- A trailing squeegee swings about an upright pivot under a cleaning robot. When it is lifted for transport, this part must catch its lug and stop the swing.
- Datum: the pivot's axis at floor level; y to the rear, z up.
- Lug: upright plate 8 mm thick, front face at y = 218. It is 60 mm wide and tapers over its upper 34 mm to 40 mm at the top. The top is at z = 119 when down and 169 when raised; it moves 2 mm forward on the way.
- A rope draws the lug towards the middle, but it may still arrive 30 mm off centre.
- Chassis floor plate: underside at z = 186. A rope slot in it ends at y = 212.
- Side force from the raised squeegee in turns: about 50 N.
- Splashed with dirty water; 60 needed yearly.

The lug rises into place by itself, so a fixed plate with a funnel is enough. It is laser-cut from 6 mm S235, welded upright under the floor plate behind the rope slot, and coated with the chassis.

With its tips rounded, the mouth is about 104 mm wide at z = 133. The lug's top is 40 mm wide, so it may arrive 32 mm off centre. The opening narrows to about 61 mm at z = 146 and to 44 mm at its root. Those upper flanks run parallel to the lug's taper, with about 3 mm of play on each side, which leaves less than 1° of swing. The root lies at z = 172, 3 mm above the raised lug, so once the lug is in, the fork takes none of the lifting force.

Each prong is 42 mm wide at the root. With 50 N acting 40 mm lower it sees about 1 MPa. The corners at mouth and throat are rounded, so the lug slides in.

CAD program (build123d, mm):

```python
"""Centring fork. z = 0 is the floor; y = 0 is the middle of the plate, which stands 221 mm behind the pivot's axis."""

from build123d import *

TANK_Z = 190
PLATE = 4
RAIL_T = 6
FLOOR_Z = TANK_Z - PLATE
PARK_FORK, PARK_FORK_HALF = [(54, 132), (29.5, 146), (22, 172)], 64  # the fork's mouth, throat and root: half width and z


def outline(corners):
    """A face through corners (u, v) or (u, v, radius)."""
    face = Face(Wire.make_polygon([c[:2] for c in corners]))
    for u, v, radius in (c for c in corners if len(c) > 2 and c[2]):
        face = face.fillet_2d(radius, [face.vertices().sort_by_distance((u, v))[0]])
    return face if face.normal_at().Z > 0 else -face


def both_sides(corners):
    return [*corners, *((-c[0], *c[1:]) for c in corners[::-1])]


mouth, throat, root = PARK_FORK
with BuildPart() as plate:
    with BuildSketch(Plane.XZ):
        add(outline(both_sides([(PARK_FORK_HALF, FLOOR_Z), (PARK_FORK_HALF, mouth[1], 4), (*mouth, 6), (*throat, 10), (*root, 4)])))
    extrude(amount=RAIL_T / 2, both=True)

result = plate.part
```
